Please design the hand shell for a wrist-driven child's prosthesis. Datum: middle of the wrist axis, x to the elbow, y to the little finger, z out of the back; mm.

- Forearm ears: radius 8, outer faces y = ±25.2, 8.4 journals, swing ±30°. Their stop lugs fill ±25° about +x, out to |y| = 27.6; yours has ±55° about −x, in to |y| = 22.8.
- Digits: tongues 5.4 wide, radius 6. Fingers at x = −70, z = −2, y = ±7 and ±21. Thumb at (−33, −38.6, 0.8), its axis rising 22° toward the fingers. Each opens until a block 8.6 above its axis is stopped.
- Snap pins, 4.2 round, 3.2 across flats: two of 26.7 for the fingers, one of 16.5.
- Each digit brings a 0.9 tendon, bound for the forearm, and a 1.0 elastic, which ends here.
- Strap screws 2.2 x 13, from below, through a 2 mm bar and 1.2 mm of strap: (−44, ±29.7), (−22, ±28.8).

Wearer's hand: 46 wide at x = −40. Torque 2 N m. Ten a year.

Everything meets in this piece, so I make it one arched shell. It is PLA, printed arch up on its rim, with support under the arch that is twisted out. The walls are about 4.5 mm thick and leave 55 mm inside at x = −40.

The ears are 4.8 mm thick, outside the forearm's with 0.3 mm between, and have 8.8 mm bores. Lug and recess sit opposite each other, so a stop puts no load on the journal.

At the front, a 54 mm knuckle block has four slots of 6 mm. A bar over each slot stops the open finger, and behind it a shaft lets both cords rise. The two finger pins meet at a 3.6 mm window, where their barbs catch. The thumb's fork is 16.5 mm wide and blends into the shell with a web.

Grooves 4 mm wide fan back to a bridge with five 2.6 mm holes, round which the elastics are tied. The strap's screws enter blind 1.7 mm pilots, 11 mm deep, along the wall.

The part in CadQuery (millimetres):

```python
"""Palm."""

import math
import cadquery as cq

GAP = 0.3  # between printed faces that pass each other
FIT = 0.2  # a side, round pins and slides
TOUCH = 0.05  # left at a stop
BED, BED_EDGE = -8, 0.6  # the flat underside of palm and gauntlet, and the chamfer of its edges, which lie on the skin
PIN_D = 4.2
PIN_THICK = 3.2
HEAD_W, HEAD_LONG = 5.6, 1.2
NECK_LONG = 1.7  # the barbs pass the joint's bore freely, and snap over two flat ledges in the last wall
BARB_OVER = 0.15
BARB_LONG = 1.2
CATCH = 0.35
THUMB_CATCH = 0.45
ON_EDGE = cq.Location((0, 0, 0), (0, 1, 0), 90)  # the pins stand so that both prongs bear a knock on the open finger
LEAD_IN = 0.3
JOINT_R = 6
TONGUE_W = 5.4
SLOT_W = TONGUE_W + 2 * GAP
RIM_GAP = 0.7  # round each joint's rim; more than the pin's play of 0.45, so that the cords draw the joint onto its pin
PALM_ROWS = [(-68, 26.2, 6.4, 4, -4), (-64, 27.7, 10.6, 3.3, -4), (-58, 29.5, 15.3, 2.9, -4), (-50, 31.2, 19.3, 2.6, -4), (-40, 32.2, 21.8, 2.45, -3), (-30, 31.9, 22, 2.4, -2), (-19, 30.8, 20.4, 2.45, 1),
             (-9, 30.3, 19.8, 2.5, 3), (0, 30.3, 19.8, 2.5, 4), (10, 30.3, 19.8, 2.5, 4)]
PALM_ROOM = [(-59, 24.5, 9.5, 2.9, -4), (-50, 26.8, 14.8, 2.6, -4), (-40, 27.6, 17.6, 2.45, -3), (-30, 27.4, 17.8, 2.4, -2), (-19, 26.2, 16.2, 2.5, 1), (-9, 25.5, 15.7, 2.7, 4), (0, 25.5, 15.7, 2.7, 5),
             (12, 25.5, 15.7, 2.7, 5)]
PALM_REAR = -8.6
KNUCKLE_X, KNUCKLE_Z, KNUCKLE_W, FINGER_PITCH = -70, BED + JOINT_R, 54, 14
KNUCKLE_BAR, KNUCKLE_TOP, SLOT_BACK = 3.5, 9.4, 7.8
PIN_WINDOW = 3.6  # the knuckle pins' barbs catch in it
THUMB_AT, THUMB_TILT, THUMB_DROOP, THUMB_FORK_W = (-33, -38.6, 0.8), 22, 5, 16.5
THUMB_FORK_BACK, THUMB_WEB_FROM, THUMB_WEB_W, THUMB_WEB_TOP = 13, 3, 5, 4  # a web blends the fork's front into the palm
GROOVE_W, GROOVE_DEEP = 4, 1.8
BRIDGE_FRONT, BRIDGE_HALF, BRIDGE_TOP, BRIDGE_EDGE = -18, 20, 22.3, 19.3
GUIDE_PITCH, GUIDE_D, GUIDE_MOUTH = 8, 2.6, 3.4
THUMB_WAY = [(-30.6, -27), (-31, -23.5), (-29.5, -20), (-24.5, -17.2)]
THUMB_BOSS_AT, THUMB_BOSS_LEAN, THUMB_BOSS = (-28.5, -22), 29, [(-3.5, 25, 12), (0.4, 19.5, 8), (1.7, 15, 4.4)]  # rows: height, length, width
PAD_HOLES, PAD_HOLE_D = [(-41, 0), (-19, -27.5), (-19, 27.5)], 1.6
STRAP_SCREW_X = (-44, -22)  # from below into the rim, along the wall
STRAP_PILOT, STRAP_PILOT_DEEP = 1.7, 11  # blind, and deep enough for the screw when the strap is squeezed to half
EAR_R, PALM_EAR_IN, PALM_EAR_OUT = -BED, 25.5, 30.3
OPENING_R = 5
JOURNAL_D = 8.4  # the cap's sleeve runs through both ears and bears the wrist's load; the pin only keeps it in
WRIST_SWING = 30
STOP_HALF, STOP_DEEP = 25, 2.4
FINGERS = ("index", "middle", "ring", "little")
DIGITS = ("thumb", *FINGERS)
FINGER_Y = {name: (k - 1.5) * FINGER_PITCH for k, name in enumerate(FINGERS)}
GUIDE_Y = {name: (k - 2) * GUIDE_PITCH for k, name in enumerate(DIGITS)}


def flexed(angle):
    """A turn that closes a joint."""
    return cq.Location((0, 0, 0), (0, 1, 0), -angle)


ROOTS = {"thumb": cq.Location(THUMB_AT, (0, 1, 0), THUMB_TILT) * cq.Location((0, 0, 0), (0, 0, 1), 90) * flexed(THUMB_DROOP),
         **{name: cq.Location((KNUCKLE_X, y, KNUCKLE_Z)) for name, y in FINGER_Y.items()}}
KNUCKLE_PIN_LONG = (KNUCKLE_W - PIN_WINDOW) / 2 + BARB_LONG + GAP
THUMB_PIN_AT = cq.Location((0, THUMB_FORK_W / 2, 0), (0, 0, 1), 180) * ON_EDGE


def station(rows, x):
    """A shell's row at x, on a smooth curve through the given rows that never overshoots them."""
    k = max(i for i in range(len(rows) - 1) if i == 0 or rows[i][0] <= x)
    step = rows[k + 1][0] - rows[k][0]
    t = (x - rows[k][0]) / step

    def slope(i, c):
        p, q = ((rows[j + 1][c] - rows[j][c]) / (rows[j + 1][0] - rows[j][0]) for j in (max(i - 1, 0), min(i, len(rows) - 2)))
        return step * 2 * p * q / (p + q) if p * q > 0 else 0

    return [(1 + 2 * t) * (1 - t) ** 2 * rows[k][c] + t * (1 - t) ** 2 * slope(k, c) + t * t * (3 - 2 * t) * rows[k + 1][c] + t * t * (t - 1) * slope(k + 1, c) for c in (1, 2, 3, 4)]


def crown(rows, x, y):
    """Height of a shell's surface over x, y."""
    half, top, n, spring = station(rows, x)
    return spring + (top - spring) * (1 - abs(y / half) ** n) ** (1 / n)


def flank(rows, x, z):
    """Half width of a shell at x, z."""
    half, top, n, spring = station(rows, x)
    return half * (1 - (max(z - spring, 0) / (top - spring)) ** n) ** (1 / n)


def arch(x, half, top, n, spring, foot):
    """A shell's section at x: two upright walls from z = foot, and the arch over them. The outside is chamfered at the bed; a room, which reaches below it, flares."""
    points = []
    for k in range(17):
        c, s = math.cos(k * math.pi / 16), abs(math.sin(k * math.pi / 16))
        r = (abs(c) ** n + s ** n) ** (-1 / n)
        points.append(cq.Vector(x, half * r * c, spring + (top - spring) * r * s))
    rise = cq.Vector(0, 0, (top - spring) * math.pi / 16)
    curve = cq.Edge.makeSpline(points, tangents=[rise, rise * -1], parameters=list(range(17)), scale=False)
    toe = half + (BED + BED_EDGE - foot) * (1 if foot < BED else -1)
    corners = [(-half, BED + BED_EDGE), (-toe, foot), (toe, foot), (half, BED + BED_EDGE)]
    walls = cq.Wire.makePolygon([points[-1], *[cq.Vector(x, y, z) for y, z in corners], points[0]])
    return cq.Wire.assembleEdges([curve, *walls.Edges()])


def arches(rows, foot, count):
    """Evenly spaced sections from the first row to the last."""
    xs = [rows[0][0] + (rows[-1][0] - rows[0][0]) * k / (count - 1) for k in range(count)]
    return [arch(x, *station(rows, x), foot) for x in xs]


def groove_floor(name):
    """The floor of a digit's groove over the back of the palm, from its knuckle to the bridge."""
    end = (BRIDGE_FRONT, GUIDE_Y[name])
    if name == "thumb":
        plan = [*THUMB_WAY, end]
    else:
        start = (KNUCKLE_X + SLOT_BACK, FINGER_Y[name])
        plan = [tuple(a + (b - a) * k / 7 for a, b in zip(start, end)) for k in range(8)]
    return [cq.Vector(x, y, crown(PALM_ROWS, x, y) - GROOVE_DEEP) for x, y in plan]


def guide_z(name):
    """Height of a digit's hole through the bridge."""
    return groove_floor(name)[-1].z + GUIDE_D / 2 - FIT


def side_plane(y):
    """Sketch x along x and sketch y along z, at y; its normal is -y."""
    return cq.Workplane("XZ", origin=(0, y, 0))


def round_bore(length, d, mouth):
    """A bore along +y with its lead-in at y = mouth."""
    bore = d / 2 + FIT
    return (
        cq.Workplane("XY")
        .polyline([(0, mouth - GAP), (bore + LEAD_IN + GAP, mouth - GAP), (bore, mouth + LEAD_IN), (bore, length + GAP), (0, length + GAP)])
        .close()
        .revolve(360, (0, 0, 0), (0, 1, 0))
    )


def pin_hole(length, catch=CATCH):
    """The room for a snap pin along +y: a recess for its head, the bore with its lead-in, two ledges for its barbs, and a recess in which they are pinched to take it out.
    The bore follows the pin's flats, and bears on them."""
    seat = length - BARB_LONG - GAP
    recess = (HEAD_W + 2 * FIT, PIN_THICK + 2 * FIT)
    ledges = side_plane(seat).rarray(2 * (PIN_D / 2 + BARB_OVER - catch + 1), 1, 2, 1).rect(2, PIN_D).extrude(NECK_LONG - 2 * GAP)
    return (
        round_bore(length, PIN_D, HEAD_LONG)
        .intersect(cq.Workplane("XY").box(2 * PIN_D, 3 * length, recess[1]))
        .union(side_plane(HEAD_LONG).rect(*recess).extrude(HEAD_LONG + 1))
        .cut(ledges)
        .union(side_plane(seat).rect(*recess).extrude(seat - length - GAP))
        .val()
    )


def knuckle_block(width, back, shoulder):
    """Round lugs about the y axis, and over them the bar that stops a digit when it is open."""
    side = (
        side_plane(width / 2)
        .moveTo(0, JOINT_R)
        .threePointArc((-JOINT_R, 0), (0, -JOINT_R))
        .lineTo(back, -JOINT_R)
        .lineTo(back, KNUCKLE_TOP)
        .lineTo(0, KNUCKLE_TOP)
        .close()
        .extrude(width)
        .edges("|Y and >Z")
        .fillet(1)
    )
    section = (
        cq.Workplane("YZ", origin=(-back, 0, KNUCKLE_TOP - 2 * JOINT_R))
        .rect(width, 4 * JOINT_R)
        .extrude(2 * back)
        .edges("|X and >Z")
        .fillet(shoulder)
    )
    return side.intersect(section).val()


def knuckle_slot():
    """The room for a tongue, and the shaft behind the bar in which its cords rise."""
    return (
        side_plane(SLOT_W / 2)
        .polyline([(-9, -14), (SLOT_BACK, -14), (SLOT_BACK, 16), (KNUCKLE_BAR, 16), (KNUCKLE_BAR, JOINT_R + RIM_GAP), (-9, JOINT_R + RIM_GAP)])
        .close()
        .extrude(SLOT_W)
        .edges("|Z and (not <X)")
        .fillet(1.5)
        .val()
    )


def sector(r, half, way):
    """Corners of a sector about the origin, half degrees to each side of +x (way 1) or -x (way -1)."""
    return [(0, 0), *[(way * r * math.cos(math.radians(half * k / 2)), way * r * math.sin(math.radians(half * k / 2))) for k in range(-2, 3)]]


def wrist_stop(face, toward, way):
    """For an ear's face at y, whose mate lies toward +y or -y: its lug on one side of the axis, and the recess for its mate's lug on the other."""
    deep = toward * (1 + STOP_DEEP)
    journal = side_plane(face - toward).circle(JOURNAL_D / 2 + FIT + TOUCH).extrude(-deep)
    lug = side_plane(face - toward).polyline(sector(EAR_R - FIT, STOP_HALF, way)).close().extrude(-deep).cut(journal)
    room = side_plane(face + toward).polyline(sector(EAR_R + 2, WRIST_SWING + STOP_HALF + 0.4, -way)).close().extrude(deep)
    return lug, room


def rim_middle(x):
    """Half way across the underside of the palm's wall."""
    return (flank(PALM_ROWS, x, BED) + flank(PALM_ROOM, x, BED)) / 2


def thumb_way():
    """The middle of the thumb's channel, from behind its knuckle bar to the bridge."""
    floor = groove_floor("thumb")
    start = (ROOTS["thumb"] * cq.Location((SLOT_BACK - 1.9, 0, JOINT_R + 1.5))).toTuple()[0]
    return [cq.Vector(*start), *(p + cq.Vector(0, 0, 1) for p in floor[1:-1]), cq.Vector(BRIDGE_FRONT + 0.5, GUIDE_Y["thumb"], guide_z("thumb"))]


def make_palm():
    palm = cq.Workplane(obj=cq.Solid.makeLoft(arches(PALM_ROWS, BED, 14)))
    for name in FINGERS:  # grooves, fanned from the knuckles to the bridge
        floor = groove_floor(name)
        line = [floor[0] + (floor[0] - floor[1]) * 0.4, *floor, floor[-1] + (floor[-1] - floor[-2]) * 0.2]
        rings = [cq.Wire.makeCircle(GROOVE_W / 2, p + cq.Vector(0, 0, GROOVE_W / 2), cq.Vector(1, 0, 0)) for p in line]
        palm = palm.cut(cq.Solid.makeLoft(rings))

    # the bridge guides the tendons, and the elastics are tied round it
    rise = [(BRIDGE_HALF + 6.5, 10.5), (BRIDGE_HALF + 3, 16), (BRIDGE_HALF, BRIDGE_EDGE), (BRIDGE_HALF / 2, BRIDGE_TOP - 0.6)]
    bridge = (
        cq.Workplane("YZ", origin=(BRIDGE_FRONT, 0, 0))
        .spline([*rise, (0, BRIDGE_TOP), *[(-y, z) for y, z in rise[::-1]]])
        .close()
        .extrude(-BRIDGE_FRONT - 1)
        .faces("<X")
        .edges(">Z")
        .fillet(1.2)
    )
    palm = palm.union(bridge)

    x, y = THUMB_BOSS_AT  # the hump under which the thumb's cords turn
    boss_plane = cq.Plane(cq.Location((x, y, crown(PALM_ROWS, x, y)), (1, 0, 0), THUMB_BOSS_LEAN))
    boss = [cq.Workplane(boss_plane).workplane(offset=height).slot2D(length, width).val() for height, length, width in THUMB_BOSS]
    palm = palm.union(cq.Solid.makeLoft(boss))

    opening = (  # the wrist opening leaves two ears
        cq.Workplane("XZ")
        .moveTo(0, BED)
        .threePointArc((EAR_R, 0), (0, EAR_R))
        .lineTo(PALM_REAR + OPENING_R, EAR_R)
        .tangentArcPoint((PALM_REAR, EAR_R + OPENING_R), relative=False)
        .lineTo(PALM_REAR, 30)
        .lineTo(20, 30)
        .lineTo(20, BED - 2)
        .lineTo(0, BED - 2)
        .close()
        .extrude(40, both=True)
    )
    palm = palm.cut(opening)

    palm = palm.union(knuckle_block(KNUCKLE_W, 6.5, 3).moved(cq.Location((KNUCKLE_X, 0, KNUCKLE_Z))))
    palm = palm.union(knuckle_block(THUMB_FORK_W, THUMB_FORK_BACK, 2.5).moved(ROOTS["thumb"]))
    web = []
    for x, wider, top in ((THUMB_WEB_FROM, -GAP, KNUCKLE_TOP - 1), (THUMB_FORK_BACK, THUMB_WEB_W, THUMB_WEB_TOP)):
        outline = cq.Workplane("YZ", origin=(x, 0, GAP - JOINT_R)).rect(THUMB_FORK_W / 2 + wider, top + JOINT_R - GAP, centered=False).val()
        web.append(outline.fillet2D(2, outline.Vertices()))
    palm = palm.union(cq.Solid.makeLoft(web).moved(ROOTS["thumb"]))
    palm = palm.cut(cq.Solid.makeLoft(arches(PALM_ROOM, BED - 1, 13)))

    wrist_bore = round_bore(PALM_EAR_OUT - PALM_EAR_IN, JOURNAL_D, 0).val()  # an ear's bore for the cap's journal
    for side in (-1, 1):
        lug, recess = wrist_stop(side * PALM_EAR_IN, -side, -1)
        ear_at = cq.Location((0, side * PALM_EAR_OUT, 0), (0, 0, 1), 90 + 90 * side)
        pin_at = cq.Location((KNUCKLE_X, -side * KNUCKLE_W / 2, KNUCKLE_Z), (0, 0, 1), 90 - 90 * side) * ON_EDGE
        pilots = (  # for the strap's screws
            cq.Workplane("XY", origin=(0, 0, BED))
            .pushPoints([(x, side * rim_middle(x)) for x in STRAP_SCREW_X])
            .circle(STRAP_PILOT / 2)
            .extrude(STRAP_PILOT_DEEP)
        )
        palm = (
            palm.cut(recess)
            .cut(wrist_bore.moved(ear_at))
            .union(lug)
            .cut(pin_hole(KNUCKLE_PIN_LONG).moved(pin_at))
            .cut(pilots)
        )

    slot = knuckle_slot()
    for root in ROOTS.values():
        palm = palm.cut(slot.moved(root))
    palm = palm.cut(cq.Workplane("XY", origin=(KNUCKLE_X, 0, KNUCKLE_Z + 3.4 - 12)).box(7.4, PIN_WINDOW, 12, centered=(True, True, False)))
    palm = palm.cut(pin_hole(THUMB_FORK_W, catch=THUMB_CATCH).moved(ROOTS["thumb"] * THUMB_PIN_AT))

    way = cq.Edge.makeSpline(thumb_way())
    palm = palm.cut(cq.Workplane(cq.Plane(origin=way.startPoint(), normal=way.tangentAt(0))).circle(GUIDE_D / 2 + GAP).sweep(way))

    guides = [(GUIDE_Y[name], guide_z(name)) for name in DIGITS]
    palm = palm.cut(
        cq.Workplane("YZ", origin=(BRIDGE_FRONT - 1, 0, 0))
        .pushPoints(guides)
        .circle(GUIDE_D / 2)
        .extrude(PALM_REAR - BRIDGE_FRONT + 2)
    )
    for y, z in guides:  # the tendons leave over a chamfer
        palm = palm.cut(cq.Solid.makeCone(GUIDE_D / 2 - FIT, GUIDE_MOUTH / 2, 1.5, cq.Vector(PALM_REAR - 1.5, y, z), cq.Vector(1, 0, 0)))
    for x, y in PAD_HOLES:
        palm = palm.cut(cq.Workplane("XY", origin=(x, y, crown(PALM_ROWS, x, y) + 3)).circle(PAD_HOLE_D / 2).extrude(-8))
    return palm


result = make_palm()
```
